Behind a robot's tool plate sits a case for a 60 mm circuit board, its plugs and two leads. Design that case. z = 0 is the wrist flange's face.

- Wrist flange: spigot 43.96 mm, 2 mm high; six M4 × 10 screws on a 54 mm circle, from 30° every 60°; 3 mm dowel on it at 120°, 3 mm proud.
- Tool plate: 78 mm across, seated at z = 36, with a 61.96 mm spigot 1.5 mm deep. Six M3 × 10 screws on a 69.5 mm circle, from 30° every 60°, enter 7.7 mm. A 3 mm dowel at 39° on a 68.4 mm circle is pressed into the case.
- Silicone light ring, 75 mm inside, between z = 30.5 and 36, lit from within.
- At z = 9.5: M8 × 1 sockets at 0° and 180° with 11 mm heads; M12 × 0.75 buttons, 15.6 mm across, at 110° and 250°, nearly flush.
- Peak torque 54 Nm about z. Coolant mist.
- 800 a year.

Nearly every face here is round about one axis, so the case is turned from 6061 bar, then milled, drilled and black anodised; no mould has to be paid for.

It is a cup, 78 mm outside and 62 mm inside. The 8 mm wall leaves 7.5 mm of thread for the sockets and 6 mm for the buttons, whose seats are sunk 2 mm to bring them nearly flush. The floor is 3 mm thick with a 44 mm hole, which centres the case on the wrist and lets the leads through. Its six screws go in from inside; at 54 Nm each takes 54 / (6 × 0.027) = 333 N.

From z = 30.5 the outside steps in to 74.8 mm to carry the light ring. Six windows, 18 mm wide, let the light out there. The six lugs left between them take the plate's screws, and one also holds the dowel.

CAD program (OpenSCAD, mm):

```openscad
// Tool body.

$fn = 96;
eps = 0.2;

LEAD = 0.5;  // lead-in chamfer
EDGE = 0.3;
DOWEL_D = 3;
DOWEL_SUNK = 5;
DOWEL_HOLE = 3.02;  // it slides into a hole or notch of 3 E7
DRILL_POINT = 118;

TOOL_D = 78;
TOOL_BORE = 62;
TOOL_FLOOR = 3;
TOOL_PILOT = 44;
LIGHT_Z = 30.5;
LIGHT_BORE = 75;
LIGHT_WIDTH = 5.5;
LIGHT_WINDOW = 18;
PLATE_Z = LIGHT_Z + LIGHT_WIDTH;

PLATE_SCREW_M = 3;
PLATE_SCREW_PITCH = 0.5;
PLATE_SCREW_LENGTH = 10;
PLATE_SCREW_PCD = 69.5;
PLATE_GRIP = 2.3;
PLATE_DOWEL_PCD = 68.4;
PLATE_DOWEL_ANGLE = 39;  // in a lug, beside a plate screw

TOOL_SCREW_CLEAR = 4.5;
TOOL_SCREW_PCD = 54;
TOOL_DOWEL_ANGLE = 120;  // midway between two tool screws
SCREW_ANGLES = [30 : 60 : 330];

FITTING_Z = 9.5;
STUB_D = 11;
STUB_M = 8;
STUB_ANGLES = [0, 180];
STUB_SEAT = 38.5;
BUTTON_D = 16;
BUTTON_M = 12;
BUTTON_ANGLES = [110, 250];
BUTTON_SEAT = 37;

// A place for each angle of a pitch circle at height z
module circle_of(pcd, angles, z = 0) {
    for (a = angles)
        rotate([0, 0, a]) translate([pcd / 2, 0, z]) children();
}

// Blind hole toward -z, with the drill's point
module blind_hole(d, depth) {
    point = d / 2 / tan(DRILL_POINT / 2);
    rotate_extrude()
        polygon([[0, eps], [0, -depth - point], [d / 2, -depth], [d / 2, eps]]);
}

// Blind thread for a screw that goes in by reach
module tapped(m, pitch, reach) {
    thread = ceil(reach + 1.5 * pitch);
    blind_hole(m - pitch, thread + ceil(3 * pitch));
    translate([0, 0, -thread]) cylinder(d = m, h = thread + eps);
}

// Hole through the floor
module floor_hole(d) {
    translate([0, 0, -eps]) cylinder(d = d, h = TOOL_FLOOR + 2 * eps);
}

// Threaded holes through the wall, each with a flat seat for its fitting
module fittings(angles, m, d, seat) {
    r = TOOL_D / 2;
    wall = (TOOL_D - TOOL_BORE) / 2 + 1;
    for (a = angles)
        rotate([0, 0, a]) translate([0, 0, FITTING_Z]) rotate([0, 90, 0]) {
            translate([0, 0, r - wall]) cylinder(d = m, h = wall + eps);
            translate([0, 0, seat]) cylinder(d = d, h = r - seat + eps);
        }
}

module tool_body_section() {
    r = TOOL_D / 2;
    lugs = LIGHT_BORE / 2 - 0.1;
    bore = TOOL_BORE / 2;
    pilot = TOOL_PILOT / 2;
    polygon([
        [pilot, LEAD], [pilot + LEAD, 0],
        [r - EDGE, 0], [r, EDGE],
        [r, LIGHT_Z], [lugs, LIGHT_Z],
        [lugs, PLATE_Z - LEAD], [lugs - LEAD, PLATE_Z],
        [bore + LEAD, PLATE_Z], [bore, PLATE_Z - LEAD],
        [bore, TOOL_FLOOR],
        [pilot + EDGE, TOOL_FLOOR], [pilot, TOOL_FLOOR - EDGE]
    ]);
}

module tool_body_holes() {
    circle_of(TOOL_SCREW_PCD, SCREW_ANGLES) floor_hole(TOOL_SCREW_CLEAR);
    circle_of(TOOL_SCREW_PCD, [TOOL_DOWEL_ANGLE]) floor_hole(DOWEL_HOLE);
    circle_of(PLATE_SCREW_PCD, SCREW_ANGLES, PLATE_Z)
        tapped(PLATE_SCREW_M, PLATE_SCREW_PITCH, PLATE_SCREW_LENGTH - PLATE_GRIP);
    circle_of(PLATE_DOWEL_PCD, [PLATE_DOWEL_ANGLE], PLATE_Z)
        blind_hole(DOWEL_D, DOWEL_SUNK + 1);
    fittings(STUB_ANGLES, STUB_M, STUB_D + 1, STUB_SEAT);
    fittings(BUTTON_ANGLES, BUTTON_M, BUTTON_D, BUTTON_SEAT);
}

difference() {
    rotate_extrude($fn = 240) tool_body_section();

    // windows between the screw lugs let the light out
    for (a = [0, 60, 120])
        rotate([0, 0, a])
            translate([-TOOL_D / 2 - 1, -LIGHT_WINDOW / 2, LIGHT_Z])
                cube([TOOL_D + 2, LIGHT_WINDOW, LIGHT_WIDTH + eps]);

    tool_body_holes();
}
```
